A small desktop robot has a gantry that rolls along two parallel members, and this is one of them; it also forms a side of the base. Wheels of 24 mm diameter with 45° flanks and a 5.6 mm tread run above and below it, their axles 40.3 mm apart in height. A toothed belt 6 mm wide and 1.4 mm thick must lie along the top, lower than the wheels' treads. Measured from mid-length, 20 mm square cross members butt against the inner side at −140, −31, 37.5 and 108.5 mm, a 20 mm square upright stands on top at +137 mm, and feet screw on below at ±140 mm. Stops and clips must be able to go anywhere along it. The gantry weighs about 1.7 kg and pulls on the belt with up to 44 N. Indoor use; 40 pieces a year.

The part has to be track, belt channel and frame at once, and V-slot profile does all three. I use 20 × 20 mm extrusion in 6063-T6, sawn to length and anodised black, so the only shaping is two cuts.

The slot's mouth opens at 45° to 9.2 mm, which seats the wheels' flanks. A 5.6 mm tread sinks (9.2 − 5.6) / 2 = 1.8 mm into it. The slot is 6.2 mm wide and 6 mm deep, so the 6 mm belt lies on its floor, more than 2 mm below the tread.

All four sides have the same slot. Cross members, upright, feet, stops and clips therefore all fasten in the slots, and the rail needs no drilled holes.

The length is 300 mm. That brings the left end flush with the outer face of the member at −140 mm, and leaves 3 mm beyond the upright on the right. The loads are far too small to decide the section.

The model, in build123d:

```python
"""Rail."""

from build123d import *

PROFILE, PROFILE_R, CORE_HOLE = 20, 1.5, 4.2
HALF = PROFILE / 2
SLOT_W, VEE_W, LIP, CAVITY_W, SLOT_DEPTH, SLOT_FLOOR_W = 6.2, 9.2, 1.8, 11, 6, 6.1
BASE = 300


def mirrored(half):
    return half + [(-u, v) for u, v in reversed(half)]


def profile_section():
    floor, vee = HALF - SLOT_DEPTH, (VEE_W - SLOT_W) / 2
    slot = [(SLOT_FLOOR_W / 2, floor), (CAVITY_W / 2, floor + (CAVITY_W - SLOT_FLOOR_W) / 2), (CAVITY_W / 2, HALF - LIP),
            (SLOT_W / 2, HALF - LIP), (SLOT_W / 2, HALF - vee), (VEE_W / 2, HALF)]
    with BuildSketch() as section:
        RectangleRounded(PROFILE, PROFILE, PROFILE_R)
        with PolarLocations(0, 4):
            Polygon(*mirrored(slot), align=None, mode=Mode.SUBTRACT)
        Circle(CORE_HOLE / 2, mode=Mode.SUBTRACT)
    return section.sketch


length = BASE

section = profile_section()
with BuildPart() as part:
    extrude(section, amount=length / 2, both=True)

result = part.part
```
